Datum: the middle of a robot vacuum's floor roller, 39.5 mm across. Positions are left / rear / up, in mm.
- Cover the roller from above and lead its dirt into a duct 44 wide and 19 high, from 11.5 to 30.5 up. At mid-height it ends 32.4 to the rear, against foam on a wall that leans back 0.6 degrees.
- The roller's left bearing ends 74.3 left. To come out, both shift 7 left, then drop.
- Gearbox: face at 77 right, screws at -24.5 / 2.5 and 22.3 / 10.5 (rear / up), 0.28 N m stalled. Its 8 mm shaft enters on the axis. Its motor, 27.7 across, lies 36.8 from the axis.
- Blower, 135 g: screws at 81 / -3 and 12 / -12, 33.9 up. Its air duct crosses over the roller's cover from 26.4 to 77.6 left, with its underside 22.5 up, and needs support there.
- Chassis: floor at -7.7; screw faces at -0.5, at ±58 / -31.5, 88 / 27 and -81 / 29.
- All screws 2.6 mm. 100,000 a year.

One moulding holds roller cover, duct, gearbox and blower in line, so fewer tolerances add up between them. PC-ABS is stiff and tough enough for walls of 1.7 mm.

The hood's inner radius is 20.75 mm, 1 mm more than the roller's. Its outside then reaches 22.45 from the axis, and the motor's 13.85 mm radius leaves 0.5 mm between them. A hood 0.5 thicker would touch the motor. On the left the blower's duct lies closer still: its underside is 22.5 up, only 0.05 above the hood, so the hood can't grow outward at all. Two ribs on the hood, 22.4 up, steady the duct.

Inside, the hood reaches 83 mm to the left. The bearing ends at 74.3 and shifts by 7, so 1.7 remains.

The duct grows out of the hood's rear, and its end leans with the wall, which squeezes the foam evenly. On the right, a broad end wall carries two bosses for the gearbox. Their screws lie 47 mm apart, so a stall loads them with only 280 / 47 = 6 N. Two more bosses lift the blower clear of the hood. Four ears, 2 mm thick, take the chassis screws; the rear right one bends round the gearbox.

One slide in the mould makes the duct, another the end wall's bosses.

The part in CadQuery (millimetres):

```python
"""Roller housing. x points left, y to the rear and z up; the brief's datum, the roller's middle, lies at (0, 20, 19.5)."""

import math
import cadquery as cq

WALL = 2
RIB = 1.6
DRAFT = 0.6  # degrees, on ribs, bores and hidden walls
RIB_COVE = RIB / 2
BOSS, PILOT, CLEAR = 5.6, 2.05, 2.9  # for thread-forming screws 2.6, 8 long
LEAD_IN = 0.3  # chamfer at the mouth of pilot holes and seats
BELLY = 10
BAY_Y = 55.5


def polar(r, angle, about=(0, 0)):
    return about[0] + r * math.cos(math.radians(angle)), about[1] + r * math.sin(math.radians(angle))


def bearing_of(a, b):
    return math.degrees(math.atan2(b[1] - a[1], b[0] - a[0]))


def leaning(y, z, root):
    """Where a wall that stands at y at the height root has got to at z."""
    return y + (z - root) * math.tan(math.radians(DRAFT))


ROLLER_R = 19.75
ROLLER_BITE = 0.25
ROLLER = (20, ROLLER_R - ROLLER_BITE)
HOOD_R, HOOD_X, HOOD_FOOT = ROLLER_R + 1, (-68.5, 83), 11.8
HOOD_GATE = (0, 32)  # a pip on the dirt duct, clear of the blower
HOOD_SCREWS, HOOD_EAR_Z = [(58, -11.5), (-58, -11.5), (88, 47), (-81, 49)], 19
DIRT_DUCT, AIR_DUCT = (-22, 22, 31, 50), (28, 76, 43.6, 50.4)  # x and z inside
DUCT_END = BAY_Y - WALL - 1.4
REDUCER_X = 77
REDUCER_EARS = [(-4.5, 22), (42.3, 30)]
BLOWER_Z = (53.4, 72.4)
BLOWER_EARS = [(81, 17), (12, 8)]


def block(x0, x1, y0, y1, z0, z1):
    """A block that narrows upwards by the draft."""
    plan = cq.Workplane("XY", origin=((x0 + x1) / 2, (y0 + y1) / 2, z0)).rect(x1 - x0, y1 - y0)
    return plan.extrude(z1 - z0, taper=DRAFT)


def cone(start, way, d, length, taper=DRAFT):
    """A round pin, d wide at its start, that narrows on its way."""
    end_r = d / 2 - length * math.tan(math.radians(taper))
    return cq.Solid.makeCone(d / 2, end_r, length, start, way)


def link(a, b, wide):
    """An arm of the ears, round at both ends."""
    middle = ((a[0] + b[0]) / 2, (a[1] + b[1]) / 2, HOOD_EAR_Z)
    return cq.Workplane("XY", origin=middle).slot2D(math.dist(a, b) + wide, wide, bearing_of(a, b)).extrude(WALL)


def blend(body, r, *points):
    """Rounds the edge that lies nearest to each point."""
    edges = body.edges().vals()
    nearest = [min(edges, key=lambda e: e.distance(cq.Vertex.makeVertex(*p))) for p in points]
    return body.newObject(nearest).fillet(r)


def bosses(body, faces, way, tall, deep=7):
    """Screw bosses that stand tall along way up to their faces, with their pilot holes."""
    way = cq.Vector(*way)
    for p in faces:
        face = cq.Vector(*p)
        root_d = BOSS + 2 * tall * math.tan(math.radians(DRAFT))
        body = body.union(cone(face - way * tall, way, root_d, tall))
        body = body.cut(cone(face, way * -1, PILOT, deep))
        body = body.cut(cone(face, way * -1, PILOT + 2 * LEAD_IN, LEAD_IN + 0.1, 45))
    return body


def hood_body(x0, x1, more=0, foot=HOOD_FOOT):
    """The inside of the roller's hood, or its outside with more."""
    (y, z), r, flare = ROLLER, HOOD_R + more, math.radians(1.5)
    side, low = polar(r, 1.5), r / math.cos(flare) + (z - foot) * math.tan(flare)
    return (
        cq.Workplane("YZ", origin=(x0, 0, 0))
        .moveTo(y + side[0], z + side[1])
        .threePointArc((y, z + r), (y - side[0], z + side[1]))
        .lineTo(y - low, foot)
        .lineTo(y + low, foot)
        .close()
        .extrude(x1 - x0)
        .intersect(block(x0, x1, -10, 50, HOOD_FOOT, 50))
    )


(x0, x1), (d0, d1, low, high) = HOOD_X, DIRT_DUCT

housing = hood_body(x0 - 1.7, x1 + 1.7, 1.7)

# carries the reducer
housing = housing.union(
    cq.Workplane("YZ", origin=(x0 - 1.7, 0, 0))
    .polyline([(-7.5, HOOD_FOOT), (45.3, HOOD_FOOT), (45, 33), (20, 41), (-7.3, 25)])
    .close()
    .extrude(1.8)
)
housing = bosses(housing, [(-REDUCER_X, y, z) for y, z in REDUCER_EARS], (-1, 0, 0), REDUCER_X + x0 - 1, 6.9)

# dirt duct
housing = housing.union(block(d0 - 1.9, d1 + 1.9, ROLLER[0] - 1, DUCT_END + 1, low - 1.8, high + 1.8))
flank = polar(HOOD_R + 1.7, 60, ROLLER)
housing = blend(
    housing,
    RIB_COVE,
    (0, ROLLER[0] + HOOD_R, low - 1.8),
    (0, ROLLER[0] - 1, ROLLER[1] + HOOD_R + 1.7),
    (d1 + 1.8, *flank),
    (-d1 - 1.8, *flank),
)
housing = housing.union(cone(cq.Vector(*HOOD_GATE, high + 1), cq.Vector(0, 0, 1), 4, BLOWER_Z[0] - high - 1, 10))
housing = housing.cut(
    cq.Workplane("YZ", origin=(d0 - 3, 0, 0))
    .polyline(
        [(leaning(DUCT_END, z, BELLY - 2), z) for z in (low - 3, high + 3)]
        + [(BAY_Y, high + 3), (BAY_Y, low - 3)]
    )
    .close()
    .extrude(d1 - d0 + 6)
)

# the arms by which the housing is screwed down; the rear right one goes round the reducer
*front, left, right = HOOD_SCREWS
elbow = (x0 + 2, right[1])
for x, y in front:
    housing = housing.union(link((x, -1), (x, y), 7))
housing = housing.union(link((x1, 38), left, 7))
housing = housing.union(link((elbow[0], 41), elbow, 6.6).union(link(elbow, right, 6.6)))

# saddles of the blower duct
for x in (36, 62):
    housing = housing.union(block(x - 0.8, x + 0.8, 6, 34, 30, AIR_DUCT[2] - RIB - 0.1))
housing = bosses(housing, [(x, y, BLOWER_Z[0]) for x, y in BLOWER_EARS], (0, 0, 1), BLOWER_Z[0] - 34)

# the room for the roller
housing = housing.cut(hood_body(x0, x1))
housing = blend(housing, RIB_COVE, *[(x, ROLLER[0], ROLLER[1] + HOOD_R) for x in HOOD_X])

# the inside of the dirt duct
mouth = cq.Sketch().rect(d1 - d0, high - low).vertices().fillet(3)
housing = housing.cut(
    cq.Workplane("XZ", origin=((d0 + d1) / 2, DUCT_END + 0.6, (low + high) / 2))
    .placeSketch(mouth)
    .extrude(DUCT_END + 0.6 - ROLLER[0] - 1, taper=DRAFT)
    .faces("<Y")
    .edges()
    .fillet(RIB_COVE)
)

housing = housing.cut(cq.Workplane("YZ", origin=(x0 - 2, *ROLLER)).circle(8.8 / 2).extrude(3))
housing = housing.cut(
    cq.Workplane("XY", origin=(0, 0, HOOD_EAR_Z - 1)).pushPoints(HOOD_SCREWS).circle(CLEAR / 2).extrude(4)
)

result = housing
```
